- Job: join a rubber tyre to a gearmotor's shaft on a small robot car. Its outer face is on show.
- Datum: the wheel's middle plane on the axis; outward is positive.
- Shaft: 3 mm, 2.5 over its flat, from -4 to +6.
- Gearbox: 12 x 10 mm, lying inward of -4, with a bush standing out to -3.3. It doesn't turn, and nothing may rub on it.
- Tyre: seat from -6.3 to +6.3, bore 26.3 when free, with an inner rib 7 mm wide that reaches in to 23.9 diameter. It is to be stretched on.
- Loads: 0.04 N m at stall, 30 N radial from a pressing hand.
- The wheel goes on without tools or glue and stays on in use.
- 20,000 a year; indoors, 0 to 50 °C.

The gearbox stands inside the wheel, so the hub is a cup, open inward. Its inside radius is about 10.9, and the gearbox's corners stay within 8. I mould it in coloured ABS, which needs no paint.

The rim is 27 x 12.6, so the tyre is stretched 0.7 mm. A 1.2 mm deep groove takes its rib; two slides in the mould form it. The wall under the groove is at least 1.4.

A 6.2 mm boss runs in to -3, which leaves 0.3 to the bush. With a bore open right through, nothing would keep that gap: a hand that pushes the wheel on could bring the boss against the bush, where it rubs. So the boss stands out to +7 and closes the bore from +6 on, and the shaft's end stops the hub in its place. The flat carries the torque over about 8 mm, at a mean of some 6 MPa. The bore has only 0.02 play, and four small ribs near the outer end bite 0.1 into the shaft's place and are crushed by it, which holds the wheel on. A slit 0.8 wide and 3.7 deep, down to +3.3, cuts the boss on one side there.

Six ribs of 0.8 mm tie boss to rim and stop at -1, clear of the gearbox. The face on show is 1.4 thick, and ribs of 1.1, or 79% of that, would leave sink marks in it; 0.8 is 57%.

The part in build123d (millimetres):

```python
"""Hub."""

import math
from build123d import *

HUB_D = 27
HUB_W = 12.6
BEAD_D, BEAD_W, BEAD_FLANK = 24.6, 7, 0.4  # the tyre's inner rib and the hub's groove
HUB_WALL, HUB_BOSS_D, HUB_BOSS_END = 1.4, 6.2, -3
HUB_CAP_END = 7  # the boss closes the bore from the shaft's end to here
HUB_RIBS, HUB_RIB_T, HUB_RIB_END = 6, 0.8, -1
SLIT_W, SLIT_R, SLIT_DEPTH = 0.8, 6, 3.7
DISH_RS, DISH_DEPTH = (3.5, 11.5), 0.4  # the face is sunk between its boss and its rim
HUB_PLAY = 0.02
CRUSH_ANGLES, CRUSH_R, CRUSH_BITE, CRUSH_START = (70, 140, 220, 290), 0.25, 0.1, 3  # ribs in the bore that the shaft flattens
SHAFT_D = 3
SHAFT_FLAT = 2.5
SHAFT_END = 6  # stops the hub before its boss meets the gearbox's bush
BASE = (Align.CENTER, Align.CENTER, Align.MIN)
HANGING = (Align.CENTER, Align.CENTER, Align.MAX)


def corner(sketch, x, y):
    return sketch.vertices().sort_by_distance((x, y, 0))[0]


def seat_line(less=0):
    """Where tyre and hub meet, from the inner face to the outer, as (r, z)."""
    half = [(HUB_D / 2, HUB_W / 2), (HUB_D / 2, BEAD_W / 2 + BEAD_FLANK), (BEAD_D / 2, BEAD_W / 2)]
    return [(r - less, -z) for r, z in half] + [(r - less, z) for r, z in reversed(half)]


def d_section(less=0):
    """The N20's 3 mm D-shaft, flat toward +x."""
    with BuildSketch() as section:
        Circle((SHAFT_D - less) / 2)
        with Locations((SHAFT_FLAT - SHAFT_D / 2 - less / 2, 0)):
            Rectangle(SHAFT_D, SHAFT_D, align=(Align.MIN, Align.CENTER), mode=Mode.SUBTRACT)
    return section.sketch


face, inner, lean = HUB_W / 2, BEAD_D / 2 - HUB_WALL, math.tan(math.radians(1))
web = face - DISH_DEPTH - HUB_WALL
dish = [(DISH_RS[1], face), (DISH_RS[1] - DISH_DEPTH, face - DISH_DEPTH), (DISH_RS[0] + DISH_DEPTH, face - DISH_DEPTH), (DISH_RS[0], HUB_CAP_END)]
with BuildPart() as hub:
    with BuildSketch(Plane.XZ) as section:
        Polygon(*seat_line(), *dish, (0, HUB_CAP_END), (0, HUB_BOSS_END), (HUB_BOSS_D / 2 - (web - HUB_BOSS_END) * lean, HUB_BOSS_END), (HUB_BOSS_D / 2, web), (inner - (web + face) * lean, web), (inner, -face), align=None)
        chamfer(corner(section, HUB_D / 2, -face), 0.4)
        fillet([corner(section, HUB_D / 2, face), corner(section, HUB_BOSS_D / 2, web), corner(section, inner, web)], 0.4)
    revolve(axis=Axis.Z)
    with BuildSketch(Plane.XY.offset(web)):
        with PolarLocations((HUB_BOSS_D / 2 + inner) / 2, HUB_RIBS, start_angle=180 / HUB_RIBS):
            Rectangle(inner - HUB_BOSS_D / 2 + 1, HUB_RIB_T)
    extrude(amount=HUB_RIB_END - web, taper=0.6)
    extrude(d_section(-HUB_PLAY), SHAFT_END, both=True, mode=Mode.SUBTRACT)
    with Locations(*[Rot(0, 0, a) * Pos(SHAFT_D / 2 - CRUSH_BITE + CRUSH_R, 0, CRUSH_START) for a in CRUSH_ANGLES]):
        Cylinder(CRUSH_R, face - CRUSH_START, align=BASE)
        Cone(CRUSH_R / 4, CRUSH_R, 1, align=HANGING)
    with Locations((0, 0, HUB_BOSS_END)):
        Cone(SHAFT_D / 2 + 0.35, SHAFT_D / 2 - 0.65, 1, align=BASE, mode=Mode.SUBTRACT)
    with Locations((0, 0, HUB_CAP_END)):
        Box(SLIT_R, SLIT_W, SLIT_DEPTH, align=(Align.MAX, Align.CENTER, Align.MAX), mode=Mode.SUBTRACT)

result = hub.part
```
